This part steadies an aerial's sleeve above a circuit board, inside a bottle.

Datum: the board's top face and centreline, at the part's mid-plane.

- Sleeve: 16 mm diameter, axis 19.5 mm above the board, tilted 7° along the board. It is pushed in lengthwise from the lower end after this part is fitted, and comes out the same way.
- Fixing points: M2.5 screws, 15 mm to each side of the centreline. The board is 38 mm wide.
- Two lamps beside one fixing point leave 9 mm along the board.
- Low components need a way through over the centreline, 12 mm wide and 6 mm high.
- Board and part together pass a 53 mm bore whose axis is 2.6 mm below the board's top.
- A knock puts 16 N on the part, downward or sideways.
- Made 20 times a year.

The bore decides the shape. The sleeve's top would stand 30 mm from the bore's axis, so no closed ring can pass. I make an open cradle, trimmed to a 25.4 mm radius about that axis. Its horns still end about 2 mm above the sleeve's centre, so it holds the sleeve sideways and from below, and the opening is about as wide as the sleeve.

The cradle is 16.4 mm across and tilted 7° with the sleeve. The entry side flares to nearly 18 mm, to catch a sleeve pushed in from a distance.

Between the lamps I use 7 mm of the 9 mm. The feet are 3.6 mm thick and span 37 mm, with 2.7 mm holes at ±15 mm. An arch 14 mm wide and 7.5 mm high leaves the low components free.

PETG, printed lying on its face, puts the 16 N along the layers. Standing up, the narrow horns would be loaded across them.

The part in build123d (millimetres):

```python
"""Mast post. Its origin lies on the bottle's axis, midway through it."""

import math
from build123d import *

BORE_R = 26.5
M25_CLEAR = 2.7
TRAY_END_X = 187
DECK_Z = -2
PASS_R = BORE_R - 1.1  # all that passes through the neck lies within this circle
MAST_SLOPE, MAST_ROOT_Z = 7, 16.3
MAST_D = 16
MAST_PLAY = 0.4
POST_X, POST_L, POST_W = 139.5, 7, 22
POST_FOOT_W, POST_FOOT_T, POST_ARCH_W, POST_ARCH_H = 37, 3.6, 14, 7.5
BOARD_T = 1.6
SPACER_H = 3
POST_SCREWS = [(POST_X, side * 15) for side in (-1, 1)]
BOARD_Z = DECK_Z + SPACER_H
BOARD_TOP_Z = BOARD_Z + BOARD_T
ON_BASE = (Align.CENTER, Align.CENTER, Align.MIN)


def across(x):
    """The cross-section at station x: its x runs along y, its y upward."""
    return Plane.YZ.offset(x)


def mirrored(half):
    """A symmetric outline from its right half."""
    return [*half, *[(-y, z) for y, z in reversed(half)]]


MAST_ROOT = Pos(TRAY_END_X, 0, MAST_ROOT_Z) * Rot(0, MAST_SLOPE - 90, 0)

axis = Plane(Pos(-POST_X, 0, 0) * MAST_ROOT).offset((TRAY_END_X - POST_X) / math.cos(math.radians(MAST_SLOPE)))
cradle_r, foot_z = (MAST_D + MAST_PLAY) / 2, BOARD_TOP_Z + POST_FOOT_T
with BuildPart() as post:
    with BuildSketch(across(-POST_L / 2)) as outline:
        Polygon(*mirrored([(POST_FOOT_W / 2, BOARD_TOP_Z), (POST_FOOT_W / 2, foot_z), (POST_W / 2, foot_z), (POST_W / 2, PASS_R)]), align=None)
        fillet([v for v in outline.vertices() if abs(v.X) < POST_W / 2 + 1 and v.Y < foot_z + 1], 1.2)
        Circle(PASS_R, mode=Mode.INTERSECT)
        with Locations((0, BOARD_TOP_Z)):
            RectangleRounded(POST_ARCH_W, 2 * POST_ARCH_H, 4, mode=Mode.SUBTRACT)
    extrude(amount=POST_L)
    with Locations(axis):
        Cylinder(cradle_r, 2 * POST_L, mode=Mode.SUBTRACT)
    with Locations(axis.offset(-POST_L / 2 - 2)):
        Cone(cradle_r + 1.7, cradle_r, 3.4, align=ON_BASE, mode=Mode.SUBTRACT)  # lead-in
    with Locations(*[(0, y, foot_z) for _, y in POST_SCREWS]):
        Hole(M25_CLEAR / 2, POST_FOOT_T)

result = post.part
```
